We need the splash cover for a microplate washer, 1,500 a year. The user watches the wash through it and wipes it with ethanol.

Datum: the deck's top, on the cover's centre line, at the deck's front edge; x right, y back, z up.

- The housing wall stands at y 172 and leans back 1.5°. Its roof line is an arc of radius 1,250 with its top at y 390, z 140; carry it on.
- Hinge axis: y 201.5, z 114; swing 120°. Two arms offer flat seats at z 111, with 3.2 mm holes at x −27.5 and 30.5, y 148 and 160.
- A tray enters from the right, from y 17.5 to the wall, up to z 28.
- A lifting head with its hose fittings needs x 35 to 78, y 19 to 172, up to z 75.
- Room: x −85.5 to 92.

A hand may push the front edge with 30 N, also when fully open.

The cover must be clear, tough and carry its own screw bosses, so it is injection moulded in polycarbonate in a polished tool. Walls are 3 mm. The sides lean 2° and the front 4°, so it releases.

Pushed at its open stop, it pries on the arm screws about the rear pair, 198 mm from the front edge: 30 N x 198 mm / 2 arms / 12 mm spacing = 250 N on each front screw. They need holes 7.2 mm deep. At y 148 the plain roof is only 5.3 mm above the seat, so a raised pad brings this to 8.5 mm.

A notch in the right wall, 31 mm high, clears the tray by 3 mm above and at least 1.5 mm in front. The rear edge stands 1.5 mm off the housing at the top and 3.2 mm at the deck; this lean lets the mould halves shut without rubbing.

A 55 mm wide lip overhangs the deck's edge by 3.5 mm, so a finger gets under it.

CAD program (FreeCAD, mm):

```python
"""Cover. The origin lies on the bench, under the middle of the deck's front edge; the brief's datum is at x -86.5, y 0, z 30 here."""

import math
import FreeCAD as App
import Part
from FreeCAD import Vector

WIDTH, REAR, WALL = 345, 452, 3
DECK_Z = 30
DECK_D = 181
SIDE_DRAFT, DRAFT, EDGE_R = 2, 1.5, 10
SHUT_OFF = 3  # lean of the edges at which a mould's halves shut on each other
CROWN_Y, CROWN_Z, CROWN_R = 390, 170, 1250  # one arc runs over cover and housing
FRONT_Y = 172
COVER_X, COVER_W, COVER_Y, COVER_DRAFT, COVER_R, COVER_GAP = -86.5, 170, 4, 4, 20, 1.5
COVER_LEAN = 2.3  # of its rear edge; with the sides' draft this gives the shut-off
PAD_W = 78
PAD_Y = 122
PAD_H = 3
PAD_SLOPE = 10
LIP_Y, NOTCH_Y, NOTCH_Z = -3.5, 16, 61
ARM_PITCH = 58
ARM_SEAT = 141
ARM_SCREWS = (148, 160)
ARMS = [COVER_X - ARM_PITCH / 2, COVER_X + ARM_PITCH / 2]
UP = Vector(0, 0, 1)
RIGHT = Vector(1, 0, 0)


def tan(degrees):
    return math.tan(math.radians(degrees))


def crown(y):
    return CROWN_Z - CROWN_R + math.sqrt(CROWN_R**2 - (y - CROWN_Y) ** 2)


def front(z):
    return FRONT_Y + (z - DECK_Z) * tan(DRAFT)


def prism(points, way):
    """A polygon, extruded along way."""
    return Part.Face(Part.makePolygon(points + points[:1])).extrude(way)


def boss(end, d, length):
    """A drafted boss that hangs from above down to end."""
    return Part.makeCone(d / 2, d / 2 + length * tan(0.75), length, end)


def hood(x, y, draft, radius, inset, base):
    """A body under the crown, with leaning sides and front. x and y hold at the deck's top; radius rounds the crown's front end."""
    top = CROWN_Z + 20
    body = prism([Vector(-WIDTH, y[0] + inset + (base - DECK_Z) * tan(draft), base),
                  Vector(-WIDTH, y[1] - inset, base),
                  Vector(-WIDTH, y[1] - inset, top),
                  Vector(-WIDTH, y[0] + inset + (top - DECK_Z) * tan(draft), top)], RIGHT * (2 * WIDTH))
    body = body.common(Part.makeCylinder(CROWN_R - inset, 4 * WIDTH, Vector(-2 * WIDTH, CROWN_Y, CROWN_Z - CROWN_R), RIGHT))
    corner = [e for e in body.Edges if e.CenterOfMass.z > 100 and e.CenterOfMass.y < 50]
    body = body.makeFillet(radius - inset, corner)
    sides = prism([Vector(p + k * (inset + (z - DECK_Z) * tan(SIDE_DRAFT)), -REAR, z) for p, k, z in
                   ((x[0], 1, base - 1), (x[1], -1, base - 1), (x[1], -1, top), (x[0], 1, top))], Vector(0, 2 * REAR, 0))
    return body.common(sides)


def rim(body):
    """The edges round the left and right faces of a hood, above its base and before its rear end."""
    return [e for e in body.Edges
            if abs(e.CenterOfMass.x - COVER_X) > COVER_W / 4 and e.CenterOfMass.z > DECK_Z + 5 and e.CenterOfMass.y < DECK_D]


def rounded(w, length, r, z):
    """A rounded rectangle, centred on (0, 45)."""
    arcs = [Part.makeCircle(r, Vector(i * (w / 2 - r), 45 + j * (length / 2 - r), z), UP, a, a + 90)
            for i, j, a in ((1, 1, 0), (-1, 1, 90), (-1, -1, 180), (1, -1, 270))]
    edges = []
    for arc, following in zip(arcs, arcs[1:] + arcs[:1]):
        edges += [arc, Part.makeLine(arc.valueAt(arc.LastParameter), following.valueAt(following.FirstParameter))]
    return Part.Wire(edges)


def cover_body(inset=0.0):
    body = hood((COVER_X - COVER_W / 2, COVER_X + COVER_W / 2), (COVER_Y, DECK_D + 20), COVER_DRAFT, COVER_R, inset, DECK_Z - 2 * inset)
    body = body.makeFillet(EDGE_R - inset, rim(body))
    w, length, r = PAD_W - 6 - 1.2 * inset, 90 - 1.2 * inset, 8 - 0.6 * inset
    flare = 8 * tan(35)
    pad = Part.makeLoft([rounded(w, length, r, 0), rounded(w + 2 * flare, length + 2 * flare, r + flare, -8)], True, True)
    pad.Placement = App.Placement(Vector(COVER_X, PAD_Y, crown(PAD_Y) + PAD_H + 1 - inset), App.Rotation(RIGHT, PAD_SLOPE))
    return body.fuse(pad).removeSplitter()


def cover_rear(z):
    top = crown(FRONT_Y) + PAD_H
    return front(top) - COVER_GAP - (top - z) * tan(COVER_LEAN)


def behind_cover():
    return prism([Vector(-400, y, z) for y, z in
                  ((cover_rear(0), 0), (REAR, 0), (REAR, 200), (cover_rear(200), 200))], RIGHT * 800)


def cover_notch():
    x = COVER_X + COVER_W / 2 - 8
    return prism([Vector(x, y, z) for y, z in
                  ((NOTCH_Y - (NOTCH_Z - 2) * tan(SHUT_OFF), 0), (REAR, 0), (REAR, NOTCH_Z), (NOTCH_Y + 2, NOTCH_Z), (NOTCH_Y, NOTCH_Z - 2))],
                 RIGHT * 100)


screws = [Vector(x + 1.5, y, ARM_SEAT) for x in ARMS for y in ARM_SCREWS]

# finger lip
left = Vector(COVER_X - 30, COVER_Y + 1.5, DECK_Z)
right = Vector(COVER_X + 30, COVER_Y + 1.5, DECK_Z)
arc = Part.Arc(left, Vector(COVER_X, LIP_Y, DECK_Z), right).toShape()
lip = Part.Face(Part.Wire([arc, Part.makeLine(right, left)])).extrude(UP * WALL)

cover = cover_body().fuse(lip).removeSplitter()
cover = cover.cut(cover_body(WALL).cut([boss(p, 6.5, 20) for p in screws]))
cover = cover.cut(behind_cover()).cut(cover_notch())
cover = cover.cut([Part.makeCylinder(2.5 / 2, 7.2, p) for p in screws])

result = cover.removeSplitter()
Part.show(result)
```
